A robot's shoulder housing carries motor, gear and upper arm; zero is where the joint axis Z meets the arm axis X, with the output towards −Z. Along Z it holds an M120 × 1 lock ring from −85.2 to −78.5 mm, a 116 mm bearing race from there to −70.5, and an Ø109.98 gear stack from −62.5 to −41.5 with twelve 30 mm M4 screws on a 102 mm circle (from 15°) and a 3 mm dowel at 60°, while an Ø91 motor continues to zero and a domed Ø128 cap closes the rear on three M3 pillars at radius 52 mm (90°, 180°, 270°). The arm's Ø108 socket, 27 mm deep with 11 mm of it for the spigot, starts at X = 65 mm with twelve radial M4 screws 5.5 mm in, from 15°, and a 3 mm pin at radius 58.5 mm, towards +Z; leads pass into it, torque reaches 300 N m and tilt 240 N m, the outside follows its Ø128 neighbours, IP54 applies, and we need 500 yearly.

The hollow turns from the joint axis into the arm, which a cutter can't reach cheaply from solid. I cast A356 in a gravity die on a sand core, with 4 mm general walls, and machine the fits.

The bearing seat is Ø116 and ends at a ledge 3 mm wide and 3 mm deep. The lock ring presses the race onto it. The thread's relief is Ø120.2, which still leaves 3.9 mm to the Ø128 outside.

Behind the ledge a cored relief of Ø119 shortens the precise Ø110 bore to what the gear and motor stack need. The stack seats on a 12 mm collar, spot-faced to 11 mm under the cap's pillars. Its screws pass 21 mm of stack and engage 9 mm of thread.

The arm side is a spigot of Ø107.98, 10.7 mm long, with a 6 mm wall for the radial M4 threads. Its Ø96 bore passes the leads. The cap's seam is milled level on the far side and rises over the arm branch, so a gasket can follow one smooth edge.

The model, in CadQuery:

```python
"""Shoulder housing."""

import math
import cadquery as cq

LEAD_IN = 0.5
CAST_R = 2
BAND_RIM = 1
RUNNING_GAP = 0.8
SPIGOT_PLAY = 0.02
SPIGOT_SHORT = 0.3
PILOT = 1.5
STUD = 5
LAND_OVER = 1.7

# the joint of the branch
band, joint_d, joint_depth, joint_bore, shoulder = 13, 108, 11, 96, 7.5
joint_screw, joint_count, row = 4, 12, 5.5
pin, pin_length, pin_r = 3, 10, 58.5

r, wall, out, branch = 64, 4, 100, 65
seam = [(32, 32), (40.5, 44), (44, 57), (45.5, 75)]
seam_lean, seam_blend = 0.08, 25
cap_screw, cap_r = 3, 52
seal_wide = 5
gear_d, race_circle, race_wide = 110, 102, 17
spline_z, spline_wide = -80, 10
brim, plate, flange, collar, can_d = 3, 3, 4, 11, 91
gear_screw, gear_count = 4, 12
gear_pin, gear_pin_angle = (3, 20), 60

# the stack of the module, from its output
front_z = -out + band + BAND_RIM + RUNNING_GAP
land_z = front_z + seal_wide + LAND_OVER
brim_z = spline_z + spline_wide + PILOT + race_wide
seat_z = brim_z + brim + plate + flange
collar_z = seat_z + collar
floor_z = collar_z + 1

SLIM_BEARING = (100, 116, 8)
LOCK_THREAD = 120
LOCK_LONG = 6.2
LOCK_RELIEF = 2
CLAMP_Z = land_z + SLIM_BEARING[2]
waist_z = CLAMP_Z + 3


def turned(profile):
    """A half section revolved about Z. A corner is (r, z)."""
    return cq.Workplane("XZ").polyline(profile).close().revolve(360, (0, 0), (0, 1))


def over_seam():
    """All that lies on the cap's side of the seam: level on the far side, then through a blend and over the branch."""
    far = 1.5 * r
    reach = seam_blend * math.tan(math.radians(22.5))
    slope = reach * math.sqrt(0.5)
    return (
        cq.Workplane("XZ")
        .moveTo(-far, 0)
        .lineTo(-reach, 0)
        .tangentArcPoint((slope, slope), relative=False)
        .lineTo(*seam[0])
        .spline(seam[1:], tangents=[(1, 1), (seam_lean, 1)], includeCurrent=True)
        .lineTo(seam[-1][0], far + 10)
        .lineTo(-far, far + 10)
        .close()
        .extrude(far, both=True)
    )


def knee(r):
    """A barrel of radius r that sweeps into its branch, up to the level of the branch's axis."""
    back = (
        cq.Workplane("XY")
        .moveTo(0, r)
        .threePointArc((-r, 0), (0, -r))
        .close()
        .extrude(-branch)
    )
    mid = branch * (1 - math.sqrt(0.5))
    corner = (
        cq.Workplane("XZ")
        .moveTo(0, -branch)
        .lineTo(0, 0)
        .lineTo(branch, 0)
        .threePointArc((mid, -mid), (0, -branch))
        .close()
        .extrude(r, both=True)
    )
    bend = (
        cq.Workplane("XY", origin=(0, 0, -branch))
        .moveTo(0, -r)
        .threePointArc((r, 0), (0, r))
        .close()
        .revolve(90, (branch, 0), (branch, 1))
    )
    front = cq.Workplane("XY", origin=(0, 0, front_z)).circle(r).extrude(-front_z - branch)
    return back.union(corner).union(bend).union(front)


def hood(r):
    """The upper half of the branch, rounded off over the barrel."""
    half = (
        cq.Workplane("YZ")
        .moveTo(r, 0)
        .threePointArc((0, r), (-r, 0))
        .close()
        .extrude(branch)
    )
    mid = r * math.sqrt(0.5)
    end = (
        cq.Workplane("YZ")
        .lineTo(r, 0)
        .threePointArc((mid, mid), (0, r))
        .close()
        .revolve(180, (0, 0), (0, 1))
    )
    return half.union(end)


def spigot():
    """The male half of a spigot joint; its shoulder lies at the end of the branch."""
    long = joint_depth - SPIGOT_SHORT
    outer, inner = (joint_d - SPIGOT_PLAY) / 2, joint_bore / 2
    return (
        cq.Workplane("XY", origin=(branch, 0, 0))
        .polyline([(0, inner), (0, outer), (long - LEAD_IN, outer), (long, outer - LEAD_IN), (long, inner)])
        .close()
        .revolve(360, (0, 0), (1, 0))
    )


def gear_relief():
    """The cored waist of the gear's bore, between the bearing's ledge and the land that centres the gear stack."""
    inner, outer, low, high = gear_d / 2 - 3, r - wall - 0.5, waist_z, brim_z - 4
    return (
        turned([(inner, low), (outer, low), (outer, high - (outer - gear_d / 2)), (inner, high + 3)])
        .edges("%CIRCLE")
        .edges(cq.selectors.RadiusNthSelector(-1))
        .fillet(CAST_R)
    )


def housing_room():
    """The hollow of the housing: the gear's bore, the collar's bore, the room round the motor, and the way into the branch."""
    above = cq.Workplane("XY", origin=(0, 0, floor_z)).box(4 * r, 4 * r, 2 * r, centered=(True, True, False))
    room = (
        knee(r - wall)
        .union(hood(r - wall))
        .intersect(above.translate((branch - shoulder - 2 * r, 0, 0)))
        .faces(">X or <Z")
        .edges()
        .fillet(CAST_R)
    )
    branch_end = cq.Workplane("YZ", origin=(branch, 0, 0))
    way = branch_end.circle(joint_bore / 2).extrude(-(shoulder + CAST_R + 1)).intersect(above)
    mouth = cq.Workplane("YZ", origin=(branch, 0, 0)).circle(joint_bore / 2).extrude(joint_depth)
    bore, collar_r = gear_d / 2, can_d / 2 + 0.5
    gear_bore = turned([(0, front_z), (bore, front_z), (bore, seat_z), (collar_r, seat_z), (collar_r, floor_z), (0, floor_z)])
    return room.union(way).union(mouth).union(gear_relief()).union(gear_bore)


def shoulder_mouth():
    """The housing's thread for the lock ring, its relief, and the seat of the slim bearing."""
    crest, seat = LOCK_THREAD / 2, SLIM_BEARING[1] / 2
    end = front_z + LOCK_LONG
    ledge = end + LOCK_RELIEF
    return turned([
        (0, front_z), (crest + 0.3, front_z), (crest, front_z + 0.3), (crest, end),
        (crest + 0.1, end), (crest + 0.1, ledge), (seat + LEAD_IN, ledge), (seat, ledge + LEAD_IN),
        (seat, CLAMP_Z), (0, CLAMP_Z),
    ])


housing = hood(r).cut(over_seam()).union(knee(r)).union(spigot())
housing = housing.cut(housing_room()).cut(shoulder_mouth())

gear_screws = cq.Workplane("XY", origin=(0, 0, seat_z)).polarArray(race_circle / 2, 180 / gear_count, 360, gear_count)
gear_pins = cq.Workplane("XY", origin=(0, 0, seat_z)).polarArray(race_circle / 2, gear_pin_angle, 360, 1)
cap_places = [(0, cap_r), (-cap_r, 0), (0, -cap_r)]
cap_spots = cq.Workplane("XY", origin=(0, 0, floor_z)).pushPoints(cap_places)
cap_screws = cq.Workplane("XY", origin=(0, 0, collar_z)).pushPoints(cap_places)
joint_pins = cq.Workplane("YZ", origin=(branch, 0, 0)).pushPoints([(0, pin_r)])

# places, diameter, depth; a second step is the core drilled beyond a thread or a reamed hole
for places, d, depth in [
    (gear_screws, gear_screw, collar + 1),
    (gear_pins, gear_pin[0], gear_pin[1] / 4),
    (gear_pins, gear_pin[0] - 0.1, gear_pin[1] / 4 + 0.7),
    (cap_spots, 8, -1),
    (cap_screws, cap_screw, -(STUD + 1)),
    (cap_screws, cap_screw - 0.5, -(STUD + 1 + 3 * 0.5)),
    (joint_pins, pin, -(pin_length / 2 + 0.5)),
    (joint_pins, pin - 0.1, -(pin_length / 2 + 0.5 + 0.7)),
]:
    housing = housing.cut(places.circle(d / 2).extrude(depth))

thread = (
    cq.Workplane("XY", origin=(branch + row, 0, joint_bore / 2 - 0.3))
    .circle(joint_screw / 2)
    .extrude((joint_d - joint_bore) / 2 + 0.4)
)
for k in range(joint_count):
    housing = housing.cut(thread.rotate((0, 0, 0), (1, 0, 0), 360 / joint_count * (k + 0.5)))

result = housing
```
